You have the top plate of a swinging sampler arm. Everything on the arm hangs from it. Datum: swing axis, needle at x = −106, z = 0 on the underside.

- Shaft above: 13.96 mm pilot, three M3 screws from above at radius 13, at 0, 120 and 240°.
- Covers below, to be closed by the plate: a drum of 51 mm inside radius, and a fin, y ±11 inside, ending at x = −95 with 7 mm inner corners. The drum's screws are at (44, 0), (0, 44) and (22, −38), 2.9 mm, heads 2.4 high.
- Hanging by M3 screws from above: a guide bar at (−88, 0), and a motor plate at y = −8, x = −64, −45 and −26.
- A 6 mm stop pin, pressed in at (26, 0).
- M2 screws: on top a flag at radius 37.5, −29°, 1 mm thick under a 2 mm screw head, and underneath a sensor at (−73.5, 8.1).

A fixed beam passes over at z = 9. The needle can push up with 27 N. Yearly: 100.

All these parts meet one plane, so the arm can be a flat plate: aluminium, laser-cut, with the accurate holes drilled, tapped or reamed afterwards.

The outline is a disc 101.4 mm across with a tongue 21.4 mm wide, ending at x = −94.7. That closes drum and fin from inside with 0.3 mm of play.

Thickness is squeezed from above. At 5 mm, the 2.4 mm screw heads pass 1.6 mm under the beam, and the flag's screw 1 mm. It is also strong enough: where the tongue leaves the disc, 27 N × 56 mm = 1,510 N mm on a section of 89 mm³ gives 17 MPa, even if the motor plate below adds nothing.

The 14 mm centre hole locates on the shaft's pilot, and the shaft's screws thread into the plate. The stop pin's hole is reamed to 5.97 mm for a press fit. The tightest edge is 1 mm, beside the outermost motor-plate screw.

The part in build123d (millimetres):

```python
"""Arm plate. The swing axis is x = y = 0; the underside, the brief's z = 0, lies at z = 337 here."""

import math
from build123d import *

Z = Vector(0, 0, 1)
CUT = Mode.SUBTRACT
CLEAR = {2: 2.4, 3: 3.4, 4: 4.5, 5: 5.5, 6: 6.6}
STOP_R = 26
STOP_D = 6
HOME_R = 31
HOME_ANGLE = 225
SWING_HOME = 254  # degrees the arm swings from the pose drawn here until the flag meets a sensor above it, which stands still at HOME_ANGLE
FLAG_ANGLE = HOME_ANGLE - SWING_HOME
STOP_HOLE = STOP_D - 0.03
HUB_SCREW_R = 13
HUB_PILOT_D = 14
ARM_Z = 337
ARM_T = 5
ARM_TOP = ARM_Z + ARM_T
DRUM_R = 54
DRUM_T = 2.5
DRUM_SCREWS = [(44, 0), (0, 44), (22, -38)]
FIN_X = -97
FIN_W = 26
FIN_T = 2
FIN_R = (9, 6)
BAR_X = -88
SPINE_Y = -10.5
SPINE_T = 5
SPINE_SCREWS = (-64, -45, -26)
LIFT_HOME = (-83.5, 8.1)


def polar(r, degrees):
    return Vector(r * math.cos(math.radians(degrees)), r * math.sin(math.radians(degrees)))


def ring_of(r, angles):
    return [tuple(polar(r, a))[:2] for a in angles]


def level(points, z):
    return [(x, y, z) for x, y in points]


def spot(point, way=Z, across=None):
    """A place whose z points along way."""
    return Plane(origin=point, z_dir=way, x_dir=across).location


def track(corners, closed=False, shift=0):
    """Lines through corners (u, v, radius), rounded at each, moved to the left by shift."""
    points, radii, count = [Vector(*c[:2]) for c in corners], [c[2] if len(c) > 2 else 0 for c in corners], len(corners)
    left, turns = lambda way: Vector(-way.Y, way.X), []
    for k, point in enumerate(points):
        come = (point - points[k - 1] if closed or k else points[1] - point).normalized()
        go = (points[(k + 1) % count] - point).normalized() if closed or k < count - 1 else come
        turn = math.atan2(come.cross(go).Z, come.dot(go))
        point = point + (left(come) + left(go)).normalized() * shift / math.cos(turn / 2)
        r = radii[k] and radii[k] - math.copysign(1, turn) * shift
        reach = r * abs(math.tan(turn / 2))
        turns.append((point - come * reach, r and point + (go - come).normalized() * r * (1 / math.cos(turn / 2) - 1), point + go * reach))
    edges = []
    for k, (start, middle, end) in enumerate(turns):
        if isinstance(middle, Vector):
            edges.append(Edge.make_three_point_arc(start, middle, end))
        if (closed or k < count - 1) and (turns[(k + 1) % count][0] - end).length > 1e-6:
            edges.append(Edge.make_line(end, turns[(k + 1) % count][0]))
    return edges


def upward(edges):
    face = Face(Wire(edges))
    return face if face.normal_at().Z > 0 else -face


def outline(*corners):
    """A face with rounded corners."""
    return upward(track(corners, closed=True))


def prism(face, axis, start, end, mode=Mode.ADD):
    """Extrudes a face along x (drawn in y, z), y (drawn in x, z) or z, from start to end."""
    plane = {"x": Plane.YZ.offset(start), "y": Plane.XZ.offset(-end), "z": Plane.XY.offset(start)}[axis]
    with BuildSketch(plane) as sketch:
        add(face)
    extrude(sketch.sketch, amount=end - start, dir=plane.z_dir, mode=mode)


def boss(d, points, way, length, mode=Mode.ADD):
    """Cylinders from points along way."""
    with Locations(*[spot(p, way) for p in points]):
        Cylinder(d / 2, length, align=(Align.CENTER, Align.CENTER, Align.MIN), mode=mode)


def drill(d, points, way, depth, mouth=0):
    """Holes from points along way; mouth is the diameter of a 90 degree countersink or lead-in."""
    boss(d, points, way, depth, CUT)
    if mouth:
        with Locations(*[spot(p, way) for p in points]):
            Cone(mouth / 2, d / 2, (mouth - d) / 2, align=(Align.CENTER, Align.CENTER, Align.MIN), mode=CUT)


HOME_SCREW = 10
FLAG_SCREW = 6.5
HUB_SCREWS = ring_of(HUB_SCREW_R, (0, 120, 240))
SPINE_MID = SPINE_Y + SPINE_T / 2

half, nose = FIN_W / 2 - FIN_T - 0.3, FIN_X + FIN_T + 0.3
with BuildPart() as piece:
    boss(2 * (DRUM_R - DRUM_T - 0.8), [(0, 0, ARM_Z)], Z, ARM_T)
    prism(outline((0, -half), (0, half), (nose, half, FIN_R[0] - FIN_T), (nose, -half, FIN_R[0] - FIN_T)), "z", ARM_Z, ARM_TOP)
    drill(HUB_PILOT_D, [(0, 0, ARM_Z)], Z, ARM_T)
    drill(3, level(HUB_SCREWS, ARM_Z), Z, ARM_T)
    drill(CLEAR[3], level(DRUM_SCREWS, ARM_Z), Z, ARM_T)
    drill(CLEAR[3], level([(BAR_X, 0), *[(x, SPINE_MID) for x in SPINE_SCREWS]], ARM_TOP), -Z, ARM_T)
    drill(STOP_HOLE, [(STOP_R, 0, ARM_Z)], Z, ARM_T)
    drill(2, level([*ring_of(HOME_R + FLAG_SCREW, [FLAG_ANGLE]), (LIFT_HOME[0] + HOME_SCREW, LIFT_HOME[1])], ARM_Z), Z, ARM_T)

result = piece.part
```
